On top of a 20 kg underwater drone, under a plastic cover, one piece must carry the lifting handle and two cable sockets. Distances run from the middle frame's screws. That frame has two M4 threads 38 mm apart at zero; a second support, 213 mm aft and at the same height, has two M4 threads 16 mm apart. The handle's two legs stand on the centreline, 75 mm aft and 35 mm ahead, and take M5 screws from below; the lift is 400 N upward. The sockets stand 104 and 192 mm aft, with M16 x 1.5 stems 10 mm long and thin nuts below, and their 12.5 mm plugs must pass through first. Inside, the cover is 70 mm wide, narrowing from 170 mm aft to about 32 mm at its end, 220 mm aft. Salt water floods the space. 300 a year.

All the neighbours meet this piece on two parallel faces, so a flat plate does the job: 4.76 mm 6061-T6, laser-cut with its plain holes, then tapped and hard anodised.

It is 54 mm wide and tapers to 27 mm at the stern to stay inside the cover. The worst bending is at the middle frame, where the handle's front leg pulls on an overhang: 200 N × 35 mm = 7.0 N m. Less the two screw holes, 45 mm of width remains, so the stress is 7,000 / (45 × 4.76² / 6) = 41 MPa.

The sockets' holes are tapped M16 x 1.5. The plate holds about three turns, enough to set the socket square while the nut below locks it. The 14.5 mm core lets the 12.5 mm plug through. Corners have a 4 mm radius.

The part in build123d (millimetres):

```python
"""Deck."""

from typing import NamedTuple
from build123d import *

SIDES = (1, -1)  # starboard, port
PITCH = {2: 0.4, 3: 0.5, 4: 0.7, 5: 0.8, 8: 1.25}  # ISO coarse threads
CLEAR = {2: 2.4, 3: 3.4, 4: 4.5, 5: 5.5}  # ISO 273 medium
MID_HALF = 35
TUBE_LENGTH = 184
CAP_Y = MID_HALF + TUBE_LENGTH
TOW_T = 12
TOW_HALF = 14
TOW_SCREW_X = 8
TOWER_SCREW_X = 19
TOW_Y = -CAP_Y + TOW_T / 2
DECK_T, DECK_HALF, DECK_END_Y = 4.76, 27, 47
DECK_THREAD, DECK_PITCH = 16, 1.5  # M16 x 1.5: a socket's moulded-on 12.5 plug passes the 14.4 crests of deck and nut
HANDLE_Y = -75
HANDLE_SPAN = 110
TETHER_Y = -192
ACCESSORY_Y = -104
DOWN = (Align.CENTER, Align.CENTER, Align.MAX)
X, Y, Z = Vector(1, 0, 0), Vector(0, 1, 0), Vector(0, 0, 1)


def facing(at, way, toward=None):
    """A place whose z points along way, and whose x leans toward the other direction."""
    way = Vector(way).normalized()
    if toward is None:
        toward = Y if abs(way.X) > 0.9 else X
    return Plane(at, x_dir=toward - way * toward.dot(way), z_dir=way).location


class Bore(NamedTuple):
    """A drilled hole. tap: its thread; sink: its countersink; flat: a flat bottom; ream: a fit."""
    at: Vector
    along: Vector
    d: float
    depth: float
    tap: float = 0
    pitch: float = 0
    tap_depth: float = 0
    sink: float = 0
    flat: bool = False
    ream: bool = False


def tapped(at, along, size, depth, pitch=None):
    pitch = pitch or PITCH[size]
    return Bore(Vector(at), Vector(along), round(size - pitch, 1), depth + 2 * pitch, size, pitch, depth)


def drill(bores):
    """Cuts the holes in the part that is being built."""
    for bore in bores:
        with Locations(facing(bore.at, -bore.along)):
            Cylinder(bore.d / 2, bore.depth, align=DOWN, mode=Mode.SUBTRACT)
            if bore.tap:
                Cylinder(bore.tap / 2, bore.tap_depth, align=DOWN, mode=Mode.SUBTRACT)
            if bore.ream:
                with Locations((0, 0, -bore.depth)):
                    Cone(0, bore.d / 2, 0.3 * bore.d, align=DOWN, mode=Mode.SUBTRACT)
            if bore.sink:
                Cone(bore.d / 2, bore.sink / 2, (bore.sink - bore.d) / 2, align=DOWN, mode=Mode.SUBTRACT)


def outline(points, plane=Plane.XY, radius=0):
    with BuildSketch(plane) as sketch:
        with BuildLine():
            Polyline(*points, close=True)
        make_face()
        if radius:
            fillet(sketch.vertices(), radius)
    return sketch.sketch


def both_sides(half):
    return [*half, *((-x, y) for x, y in reversed(half))]


COVER_SCREWS = [(s * x, y) for x, y in ((TOW_SCREW_X, TOW_Y), (TOWER_SCREW_X, 0)) for s in SIDES]
HANDLE_LEGS = [(0, HANDLE_Y), (0, HANDLE_Y + HANDLE_SPAN)]
DECK_PORTS = [(0, TETHER_Y), (0, ACCESSORY_Y)]


def deck_sketch():
    with BuildSketch() as sketch:
        add(outline(both_sides([(TOW_HALF - 0.5, -CAP_Y + 0.5), (DECK_HALF, -170), (DECK_HALF, DECK_END_Y)]), radius=4))
        for spots, size in ((COVER_SCREWS, 4), (HANDLE_LEGS, 5)):
            with Locations(*spots):
                Circle(CLEAR[size] / 2, mode=Mode.SUBTRACT)
    return sketch.sketch


DECK_BORES = [tapped((x, y, DECK_T), -Z, DECK_THREAD, DECK_T + 3, DECK_PITCH) for x, y in DECK_PORTS]

with BuildPart() as piece:
    extrude(deck_sketch(), DECK_T, dir=Z)
    drill(DECK_BORES)

result = piece.part
```
